Tools on a kiosk robot bolt to this last turning piece. Distances are from the output bearing's face, outward toward the tool.

- Tool side: ISO 9409-1-50-4-M6, so four M6 on Ø50, a Ø31.5 recess and a 6 mm dowel hole.
- Bearing side: a ring with a Ø16 bore for centring, 2.5 mm deep, eight M3 threads on Ø24, and a 3 mm dowel standing out 2.5 mm on the same circle, midway between two screws.
- A lip seal presses on this piece in the plane of the bearing's face, up to 33.6 mm from the axis.
- The fixed housing is Ø73, has a Ø69 mouth and ends at 1 mm; the moving part must clear it.
- A cable tube, Ø11 outside and 9.3 inside, is fixed in the middle and turns with the piece.
- Zero position must be readable at the seam.
- 28 N m peak torque, 5 kg of tool, coffee splashes.
- 300 a year.

A standard tool face on one side and a small bearing ring on the other set the depth of this flange. Going inward, the recess takes 7 mm, the M3 heads and their counterbores 6.4 mm, and the metal under them 5.6 mm. That makes 19 mm. All eight screws are driven through the recess, so the rim stays whole.

The peak torque puts 28 N m / 12 mm / 8 = 290 N on each of them.

It is turned from 6061-T6, which keeps the end of the arm light, and painted outside. The seal's lip rubs on a land on its back, which runs out to 34.2 mm. The M6 holes are drilled 13 mm deep and stop 6 mm short of it.

The rim is Ø73, level with the housing, and leaves a 0.5 mm seam. A Ø15.96 pilot centres the flange in the bearing. The cable tube is bonded over 10 mm against a shoulder. Three ticks engraved at the seam mark zero.

The part in CadQuery (millimetres):

```python
"""Tool flange. Its face is that of ISO 9409-1-50-4-M6.
The output bearing's face lies at z = -39 and the tool side looks toward -z, with its face at z = -58."""

import math
import cadquery as cq

FIT = 0.02  # off the radius of a spigot or a bonded seat
SLIP = 0.03  # a dowel is pressed into one piece; its hole in the other is reamed this much over
LEAD = 0.5  # lead-in chamfer
SEAM_GAP = 0.5  # between pieces that turn past each other
PITCH = 1  # M6
CLEARANCE, COUNTERBORE = 3.4, 6  # M3
FLANGE = 8  # from the housing's output end to the outer side of the cable tube's shoulder
TUBE_WALL = 0.85
TUBE_GLUE = 0.025
MARK, MARK_PITCH = (8, 0.8, 0.3), 2.5  # three zero ticks on each side of a turning seam: length, width, depth

r, end = 36.5, -40
dowel, dowel_out = 3, 2.5
pilot_r = 8
out_screw, out_circle, out_screws = 3, 12, 8
seal_land = 34.2
tube_d = 11

# levels along the axis
face = end - FLANGE
bearing_low = end + 1
tube_low = face + 1
back = end - SEAM_GAP
tube_bore, tube_seat = tube_d - 2 * TUBE_WALL, tube_d + 2 * TUBE_GLUE

TOOL_FACE = -58
ISO_CIRCLE, ISO_RECESS, ISO_DEPTH, ISO_DOWEL = 25, 15.75, 7, 6  # ISO 9409-1-50-4-M6
ISO_TURN = 22.5  # from +x to the first M6 hole
floor = TOOL_FACE + ISO_DEPTH


def chamfered(corners):
    """The points of an outline; a corner (r, z, c) is broken by a chamfer c."""
    points = []
    for before, corner, after in zip(corners[-1:] + corners[:-1], corners, corners[1:] + corners[:1]):
        if len(corner) == 2:
            points.append(corner)
            continue
        for other in (before, after):
            share = corner[2] / math.dist(corner[:2], other[:2])
            points.append((corner[0] + (other[0] - corner[0]) * share, corner[1] + (other[1] - corner[1]) * share))
    return points


outline = [
    (tube_seat / 2, face),
    (tube_seat / 2, floor, 0.3),
    (ISO_RECESS, floor),
    (ISO_RECESS, TOOL_FACE, LEAD),
    (r, TOOL_FACE, LEAD),
    # The land on which the seam seal runs and the output bearing is bolted
    (r, back, 0.3),
    (seal_land, back),
    (seal_land, bearing_low, 0.2),
    (pilot_r - FIT, bearing_low),
    (pilot_r - FIT, bearing_low + 2, LEAD),
    # The cable tube's seat and shoulder
    (tube_seat / 2, bearing_low + 2, 0.3),
    (tube_seat / 2, tube_low),
    (tube_bore / 2, tube_low),
    (tube_bore / 2, face, 0.2),
]
flange = cq.Workplane("XZ").polyline(chamfered(outline)).close().revolve(360, (0, 0, 0), (0, 1, 0))

# output screws, with their heads sunk into the recess
flange = (
    flange.copyWorkplane(cq.Workplane("XY", origin=(0, 0, floor)))
    .polarArray(out_circle, 0, 360, out_screws)
    .circle(CLEARANCE / 2)
    .cutBlind(bearing_low - floor)
    .polarArray(out_circle, 0, 360, out_screws)
    .circle(COUNTERBORE / 2)
    .cutBlind(face + out_screw + 0.4 - floor)
)

# output dowel
flange = (
    flange.copyWorkplane(cq.Workplane("XY", origin=(0, 0, bearing_low)))
    .polarArray(out_circle, 180 / out_screws, 360, 1)
    .circle((dowel + SLIP) / 2)
    .cutBlind(-(dowel_out + 0.3))
    .polarArray(out_circle, 180 / out_screws, 360, 1)
    .circle((dowel - 0.2) / 2)
    .cutBlind(-(dowel_out + 0.9))
)

# tool screws and tool dowel, each with its pilot hole
flange = (
    flange.copyWorkplane(cq.Workplane("XY", origin=(0, 0, TOOL_FACE)))
    .polarArray(ISO_CIRCLE, ISO_TURN, 360, 4)
    .circle(6 / 2)
    .cutBlind(11)
    .polarArray(ISO_CIRCLE, ISO_TURN, 360, 4)
    .circle((6 - PITCH) / 2)
    .cutBlind(11 + 2 * PITCH)
    .polarArray(ISO_CIRCLE, ISO_TURN + 45, 360, 1)
    .circle(ISO_DOWEL / 2)
    .cutBlind(6)
    .polarArray(ISO_CIRCLE, ISO_TURN + 45, 360, 1)
    .circle((ISO_DOWEL - 0.2) / 2)
    .cutBlind(6.6)
)

zero_ticks = (
    cq.Workplane("XZ", origin=(0, -r, back))
    .rarray(MARK_PITCH, 1, 3, 1)
    .slot2D(2 * MARK[0], MARK[1], 90)
    .extrude(MARK[2], both=True)
)

result = flange.cut(zero_ticks)
```
